- Ties the sloping cap of a robot to an upright rail at the body's side. The cap is lowered with the stay already on it, and the joint to the rail is then closed from outside.
- Datum: body axis and floor; x toward the door, y toward this side.
- Cap: two bosses for 4.2 mm tapping screws, their faces at (-3.7, 182, 903.4) and (15.8, 182, 899.2), sloping 12 degrees down toward +x.
- Rail: 36 mm wide about x = 0, inner face at y = 200, top at z = 757; 4.8 mm holes at x = ±10, z = 745, for M4 screws from outside.
- A door turns inside, up to radius 192 at z = 707 and less above; its top is at z = 879.
- Pull: up to 235 N upward at the bosses, when a hand lifts the cap.
- Dry indoor air. Quantity: 2,000 a year.

The stay has to reach from a sloping seat to an upright one in the narrow space between door and rail, so I bend it from 4 mm steel, 36 mm wide, and zinc-plate it.

Its top flange follows the cap's 12 degrees and has two 4.8 mm holes. It lies above the door's top. The leg hangs with its outer face at y = 200, flat on the rail. The bosses sit 16 mm inside the leg's middle, so 235 N bends it with 3.8 N m. At its weakest section, through the two screw holes, 28 x 16 / 6 = 75 mm3 makes that about 50 MPa.

The upper end is square to the cap and the lower one to the rail, so the leg's edges turn by 12 degrees at about z = 870. Below that the leg is upright.

Nobody can hold a nut behind the rail once the cap is on. The leg therefore has two M4 threads at z = 745. Below them its end leans in by 2 mm, so that it finds its way behind the rail's top as the cap comes down.

CAD program (FreeCAD, mm):

```python
"""Right cap stay."""

import math

import FreeCAD as App
import Part
from FreeCAD import Vector

CAP_Z = 921
CAP_SLOPE = 12
THICK = 4
RAIL_W = 36
RAIL_Y = 204
RAIL_HOLE_X = 10
RAIL_SCREW_Z = (585, 630, 745)
CAP_STAY_X, CAP_STAY_Y, CAP_STAY_Z = 10, 182, -18  # two stays tie the cap to the seam rails
CAP_SCREWS = [(CAP_STAY_X + x, y) for y in (-CAP_STAY_Y, CAP_STAY_Y) for x in (-RAIL_HOLE_X, RAIL_HOLE_X)]
SIDES = (-1, 1)
CAP = App.Placement(Vector(0, 0, CAP_Z), App.Rotation(Vector(0, 1, 0), CAP_SLOPE))


def outline(corners):
    """A face through corners (point, radius), rounded where the radius is not 0."""
    bends = []
    for i, (p, radius) in enumerate(corners):
        if not radius:
            bends.append((p, p, p))
            continue
        a = (corners[i - 1][0] - p).normalize()
        b = (corners[(i + 1) % len(corners)][0] - p).normalize()
        half = a.getAngle(b) / 2
        reach = radius / math.tan(half)
        middle = p + (a + b).normalize() * (radius / math.sin(half) - radius)
        bends.append((p + a * reach, middle, p + b * reach))
    edges = []
    for (_, radius), (start, middle, end), following in zip(corners, bends, bends[1:] + bends[:1]):
        if radius:
            edges.append(Part.Arc(start, middle, end).toShape())
        edges.append(Part.LineSegment(end, following[0]).toShape())
    return Part.Face(Part.Wire(edges))


def bent(x, line, t, width):
    """Sheet of thickness t along a middle line (y, z), centred on x, with an inner radius of t at each bend."""
    points = [Vector(x - width / 2, *p) for p in line]
    ways = [(b - a).normalize() for a, b in zip(points, points[1:])]
    faces = []
    for side in SIDES:
        corners = []
        for p, before, after in zip(points, ways[:1] + ways, ways + ways[-1:]):
            q = p + Vector(1, 0, 0).cross(before + after) * (side * t / 2 / (1 + before.dot(after)))
            turn = before.cross(after).x * side
            corners.append((q, 0 if abs(turn) < 1e-6 else t if turn > 0 else 2 * t))
        faces.append(corners)
    return outline(faces[0] + faces[1][::-1]).extrude(Vector(width, 0, 0))


def make_right_cap_stay():
    y, top, foot = RAIL_Y - 1.5 * THICK, CAP_STAY_Z - THICK / 2, RAIL_SCREW_Z[-1] - 10
    knee = [CAP.multVec(Vector(CAP_STAY_X + s * RAIL_W / 2, 0, top - 30)) for s in SIDES]

    flange = bent(CAP_STAY_X, [(CAP_STAY_Y - 8, top), (y, top), (y, top - 30)], THICK, RAIL_W)
    flange = flange.transformed(CAP.toMatrix())
    corners = [*[(p.x, p.z) for p in knee], (RAIL_W / 2, foot), (-RAIL_W / 2, foot)]
    web = outline([(Vector(x, y - THICK / 2, z), 0) for x, z in corners]).extrude(Vector(0, THICK, 0))
    lead_in = bent(0, [(y, foot), (y, foot - 6), (y - 2, foot - 28)], THICK, RAIL_W)  # a lead-in for the rail's top
    stay = flange.multiFuse([web, lead_in]).removeSplitter()

    holes = [Part.makeCylinder(4.8 / 2, 40, Vector(px, py, top - 20)).transformed(CAP.toMatrix())
             for px, py in CAP_SCREWS]
    holes += [Part.makeCylinder(4 / 2, 40, Vector(s * RAIL_HOLE_X, y - 20, RAIL_SCREW_Z[-1]), Vector(0, 1, 0))
              for s in SIDES]
    return stay.cut(holes).removeSplitter()


result = make_right_cap_stay()
Part.show(result)
```
